A cabinet door of 1.52 mm steel, 596 x 796 mm, is pushed outward by its seal with 0.1 N/mm, or 76 N along each upright side. One stiffener inside each of these sides has to limit the bowing. The same piece must serve left and right. Heights count from the door's middle, depths from its inner face.

- Three M6 studs stand in line at heights of -350, 0 and 350 mm. Spacers on them offer seats at a depth of 9.5 mm.
- On the left side two locks stand at heights of ±290 mm, 16 mm from the stud line toward the door's middle. Their nuts measure 31 mm over the corners, and their cams sweep from a depth of 16.5 mm.
- The seal leaves 13 mm outward of the stud line, and 752 mm between top and bottom.
- It lies inside the seal, but is exposed whenever the door is open.
- 2,000 a year.

Stiffness comes from depth, so I fold a channel from 1.52 mm DC01: 20 mm wide, 11 mm deep and 750 mm long. Away from the notches it is about a hundred times as stiff as a flat strip of the same width. It is laser cut, folded and zinc plated.

The web rests on the spacers at 9.5 mm, and the legs just reach the door's sheet. The spacers take the nuts' clamping force, so the legs aren't crushed into the paint. At 11 mm the channel also stays 5.5 mm below the cams.

At heights of ±290 mm a notch, 44 mm long and 12 mm deep, removes one leg and part of the web. It clears the lock nut's corners by 2.4 mm toward the stud line. Because the notches lie symmetrically, the strip can be turned end for end and fits either side.

Three 6.6 mm holes take the studs. Between them, except at the notches, 4.5 mm holes stand 25 mm apart.

The part in CadQuery (millimetres):

```python
"""Door strip. A perforated channel, notched for the locks; both sides of the door take the same one."""

import cadquery as cq

T, R = 1.52, 1.5
SHEET_CORNER = 5
CLEAR = {4: 4.5, 5: 5.5, 6: 6.6, 8: 9, 10: 11}
STUD_FLANGE = 1.5
STRIP_W = 20
STRIP_L = 750
STRIP_SPACER = (6.4, 10, 8)
STRIP_H = STUD_FLANGE + STRIP_SPACER[2] + T
STRIP_STUDS, STRIP_PITCH, STRIP_NOTCH = (-350, 0, 350), 25, (12, 44)
LOCKS = (290, -290)


def across(y):
    """The plane parallel to the door at y; it looks toward the front."""
    return cq.Workplane("XZ", origin=(0, y, 0))


def bar(width, height, radius):
    """A bar as long as the strip, standing on y = 0, with its two upper edges rounded."""
    return (
        cq.Workplane("XY")
        .box(width, height, STRIP_L, centered=(True, False, True))
        .edges("|Z and >Y")
        .fillet(radius)
    )


rows = range(STRIP_STUDS[0], STRIP_STUDS[-1], STRIP_PITCH)
holes = (
    across(STRIP_H)
    .pushPoints([(0, z) for z in rows if all(abs(z - lock) > STRIP_NOTCH[1] / 2 + CLEAR[4] for lock in LOCKS)])
    .circle(CLEAR[4] / 2)
    .extrude(STRIP_H)
)
stud_holes = (
    across(STRIP_H)
    .pushPoints([(0, z) for z in STRIP_STUDS])
    .circle(CLEAR[6] / 2)
    .extrude(STRIP_H)
)
notches = (
    across(STRIP_H)
    .pushPoints([(STRIP_W / 2, z) for z in LOCKS])
    .rect(2 * STRIP_NOTCH[0], STRIP_NOTCH[1])
    .extrude(STRIP_H)
    .edges("|Y")
    .fillet(SHEET_CORNER)
)

strip = (
    bar(STRIP_W, STRIP_H, R + T)
    .cut(bar(STRIP_W - 2 * T, STRIP_H - T, R))
    .cut(holes)
    .cut(stud_holes)
    .cut(notches)
)

result = strip
```
